This lower half of a cable outlet leads a motor's encoder cable from a slot in the housing toward the shaft end, and with a cap above must seal it and hold a 20 N pull. From the housing's flat, midway between two M2 threads 15 mm apart across it: the slot, 5.4 mm along and 8.6 mm across with 1.7 mm corners, is centred 5.5 mm behind, with a 1 mm gasket, 7.8 x 11 mm, round it to be squeezed to 0.8 mm; the 7 mm cable's axis is 6 mm up; the cap's joint is centred on that height, with a second such gasket. A rubber ring 9 mm across and 3 mm long seals the jacket, a plug of 3.2 x 4 mm end-on must pass the slot, the flat starts 4 mm in front, the motor ends 11 mm behind, and 50,000 are needed yearly. The flat is about 17.7 mm wide at the threads, and on both sides of it the housing rounds down over the motor's tie bolts. At the slot the housing's wall is 2.4 mm thick in the middle and 3 mm at the slot's ends.

Splitting the outlet at the cable lets the cable be laid in from above, and lets a plain two-part mould form its bed. Glass-filled PBT keeps the thin lips stiff.

- **Grip:** two half-round lips of 3.2 mm radius press 0.3 mm into the jacket. Between them a seat 4.5 mm long, of 4.3 mm radius, squeezes the rubber ring.
- **Well:** behind the lips, an open room 8.6 mm wide lets the cores turn down.
- **Collar:** it lines the slot to 2.2 mm depth with a 0.8 mm wall, which covers the slot's outer edge and most of its depth. Its 3.6 x 6.8 mm opening passes the plug end first.
- **Foot:** a relief of 0.8 mm under the barrel sets the lower gasket's squeeze, while the ears rest on the housing.
- **Top:** the base ends at 5.6 mm, and a stop 0.8 mm high round each screw sets the upper gasket's.

The barrel ends 10.4 mm behind the screws, within the motor's length.

The model, in CadQuery:

```python
"""Encoder outlet base."""

import math
import cadquery as cq

FLANGE = 38
BODY_R = FLANGE / 2
FLAT_W, SHOULDER_R = 15, 3  # the motor body's own flat, before the outlet's wider one is cut into it, and the shoulders over the tie bolts
M2_HOLE = 2.2
WALL = 0.8
OUTLET_SCREWS = 15
OUTLET_W = 20
OUTLET_WALL = 1.2
SADDLE = 1
PAD_GAP = 0.8
STOP_D = 3.8
SIGNAL_X = 62
SEAT_R = 18.4
EAR_L = 7
BARREL_END = 10.4
BARREL_R = 5.5
BARREL_ROUND = 4
CABLE_D = 7
CABLE_H = 6
SEAL_L = 4.5
JACKET_BITE = 0.3
SIGNAL_SLOT_X, SIGNAL_SLOT, SIGNAL_SLOT_R, LINING_L = 67.5, (8.6, 5.4), 1.7, 2.2  # the board's plug passes it end first


def polar(radius, angle):
    return radius * math.cos(math.radians(angle)), radius * math.sin(math.radians(angle))


def lean(height, angle):
    return height * math.tan(math.radians(angle))


def body_under(top):
    """The crown of the motor's body as an outlet meets it, when the outlet's seat lies top above the axis."""
    x, y = FLAT_W / 2, BODY_R - SHOULDER_R
    slope = math.degrees(math.atan2(y, x) - math.acos(y / math.hypot(x, y)))
    foot = polar(BODY_R, slope)
    knee, mid = [(x + dx, y + dy) for dx, dy in (polar(SHOULDER_R, slope), polar(SHOULDER_R, (slope + 90) / 2))]
    body = (
        cq.Workplane("YZ", origin=(-FLANGE / 2, 0, -top))
        .moveTo(-foot[0], foot[1])
        .lineTo(-knee[0], knee[1])
        .threePointArc((-mid[0], mid[1]), (-x, BODY_R))
        .lineTo(x, BODY_R)
        .threePointArc(mid, knee)
        .lineTo(*foot)
        .close()
        .extrude(FLANGE)
    )
    below = cq.Workplane("XY", origin=(0, 0, -FLANGE)).box(2 * FLANGE, 2 * FLANGE, FLANGE, centered=(True, True, False))
    return body.intersect(below)


def barrel_outline(grow=0):
    return (
        cq.Sketch()
        .push([(BARREL_END / 2, 0)])
        .rect(BARREL_END + 2 * grow, 2 * (BARREL_R + grow))
        .reset()
        .vertices(">X")
        .fillet(BARREL_ROUND + grow)
    )


def ears_outline(grow=0):
    return cq.Sketch().rect(EAR_L + 2 * grow, OUTLET_W + 2 * grow).vertices().fillet(1.5 + grow)


def barrel_room(z):
    """The cable's way through the encoder outlet, about an axis at the height z: a lip that clamps the jacket, the grommet's seat, a second such lip, and the cores' room."""
    lip, seat, x = CABLE_D / 2 - JACKET_BITE, CABLE_D / 2 + 0.8, -EAR_L / 2
    end, r = BARREL_END - OUTLET_WALL, BARREL_ROUND - OUTLET_WALL
    return (
        cq.Workplane("XZ", origin=(0, 0, z))
        .moveTo(x - 1, 0)
        .lineTo(end, 0)
        .lineTo(end, seat - r)
        .tangentArcPoint((end - r, seat), relative=False)
        .lineTo(x + SEAL_L + 2.1, seat)
        .lineTo(x + SEAL_L + 2.05, lip)
        .lineTo(x + SEAL_L + 1.15, lip)
        .lineTo(x + SEAL_L + 1.1, seat)
        .lineTo(x + 1.1, seat)
        .lineTo(x + 1.05, lip)
        .lineTo(x - 1, lip)
        .close()
        .revolve(360, (0, 0), (1, 0))
    )


BASE_H = CABLE_H - PAD_GAP / 2
WELL_X = SEAL_L - EAR_L / 2 + 2.1


def well_outline(grow=0):
    return (
        cq.Sketch()
        .push([((WELL_X + BARREL_END - OUTLET_WALL) / 2, 0)])
        .rect(BARREL_END - OUTLET_WALL - WELL_X + 2 * grow, CABLE_D + 1.6 + 2 * grow)
        .reset()
        .vertices(">X")
        .fillet(BARREL_ROUND - OUTLET_WALL + grow)
    )


def signal_slot(grow=0):
    return (
        cq.Sketch()
        .rect(SIGNAL_SLOT[1] + 2 * grow, SIGNAL_SLOT[0] + 2 * grow)
        .vertices()
        .fillet(SIGNAL_SLOT_R + grow)
    )


def signal_plug(top, grow):
    """The slot's outline, from the height top down to the lining's end"""
    return (
        cq.Workplane("XY", origin=(SIGNAL_SLOT_X - SIGNAL_X, 0, top))
        .placeSketch(signal_slot(grow))
        .extrude(-top - LINING_L)
    )


def foot_relief():
    """The room of the gasket under the barrel"""
    x = SIGNAL_SLOT_X - SIGNAL_X - SIGNAL_SLOT[1] / 2 - OUTLET_WALL - 0.3
    return cq.Workplane("XY", origin=(x, 0, 0)).box(BARREL_END, 2 * BARREL_R + 0.8, PAD_GAP, centered=(False, True, False))


ears = (
    cq.Workplane("XY", origin=(0, 0, -SADDLE / 2))
    .placeSketch(ears_outline(lean(BASE_H + SADDLE / 2, 1)))
    .extrude(BASE_H + SADDLE / 2, taper=1)
)
barrel = (
    cq.Workplane("XY")
    .placeSketch(barrel_outline(lean(BASE_H, 1)), barrel_outline().moved(cq.Location(cq.Vector(0, 0, BASE_H))))
    .loft(ruled=True)
)
well = (
    cq.Workplane("XY")
    .placeSketch(
        well_outline(0.02).moved(cq.Location(cq.Vector(0, 0, PAD_GAP + WALL))),
        well_outline(0.12).moved(cq.Location(cq.Vector(0, 0, BASE_H))),
    )
    .loft(ruled=True)
)
screws = [(0, side * OUTLET_SCREWS / 2) for side in (1, -1)]

base = (
    ears.union(barrel)
    .cut(body_under(SEAT_R))
    .cut(barrel_room(CABLE_H))
    .cut(foot_relief())
    .cut(well)
)
# a collar lines the slot in the housing
base = base.union(signal_plug(PAD_GAP, -0.1)).cut(signal_plug(PAD_GAP + WALL, -0.1 - WALL))
# the cap's stops
base = base.union(cq.Workplane("XY", origin=(0, 0, BASE_H)).pushPoints(screws).circle(STOP_D / 2).extrude(PAD_GAP))
for x, y in screws:
    hole = cq.Solid.makeCone(M2_HOLE / 2, M2_HOLE / 2 + 0.05, BASE_H + PAD_GAP + SADDLE, cq.Vector(x, y, -SADDLE))
    base = base.cut(cq.Workplane(obj=hole))

result = base
```
